Please design the ring that keeps an indicator's spindle from falling out when the head is off its frame. Zero is the spindle's top face, with the gauge closed.

The spindle is 3.985 mm across with an M2.5 thread in its end. A screw passes through the ring, and its 3.3 mm shoulder clamps the ring 4 mm above zero. Around the spindle is a fixed bush, whose top is 1.5 mm above zero. It has a 5.6 mm counterbore down to 0.3 mm below zero, and then a cone that narrows to 4 mm at 0.8 mm below.

In normal use the ring must not touch the bush. A light lever comes to rest on its top face. It should land on the cone after a drop of about 0.5 mm, under a pull of 0.8 N. Users hold it in their fingers to undo the screw. It is in sight, on a tool handled all day. We use 10,000 a year.

The load is tiny, so looks, grip and a clean landing edge decide. The ring is turned from brass C360 bar, knurled, drilled and parted, then nickel plated against handling.

The lower part is 5.3 mm across, which leaves 0.15 mm all round in the counterbore. Its 0.2 mm chamfer brings the landing edge to 4.9 mm. That edge meets the cone after 0.5 mm of drop.

The upper 1.6 mm is a 6 mm straight knurl with 20 teeth for the fingers. It is wider than the counterbore, but it starts 2.4 mm up and still clears the bush by 0.4 mm when the ring has landed.

The 2.6 mm hole clears the M2.5 screw and leaves a ring 0.35 mm wide for its shoulder to clamp.

The model, in FreeCAD:

```python
"""Stop collar."""

import FreeCAD as App
import Part
from FreeCAD import Vector

knurl_d = 6
knurl_h = 1.6
collar_d = 5.3
collar_h = 4
collar_hole = 2.6
knurl_teeth = 20
flute_d = 1.2
flute_depth = 0.13
flute_r = (knurl_d + flute_d) / 2 - flute_depth


def turned(*profile):
    """A solid about z through (diameter, z) points."""
    points = [Vector(d / 2, 0, z) for d, z in profile]
    face = Part.Face(Part.makePolygon(points + points[:1]))
    return face.revolve(Vector(0, 0, 0), Vector(0, 0, 1), 360)


def knurled(*profile):
    """A round piece whose largest diameter carries a straight knurl."""
    piece = turned(*profile)
    flute = Part.makeCylinder(
        flute_d / 2, knurl_h, Vector(flute_r, 0, profile[-1][1] - knurl_h)
    )
    flutes = [
        flute.rotated(Vector(0, 0, 0), Vector(0, 0, 1), i * 360 / knurl_teeth)
        for i in range(knurl_teeth)
    ]
    return piece.cut(flutes)


result = knurled(
    (collar_hole, 0),
    (collar_d - 0.4, 0),
    (collar_d, 0.2),
    (collar_d, collar_h - knurl_h),
    (knurl_d, collar_h - knurl_h),
    (knurl_d, collar_h),
    (collar_hole, collar_h),
)
Part.show(result)
```
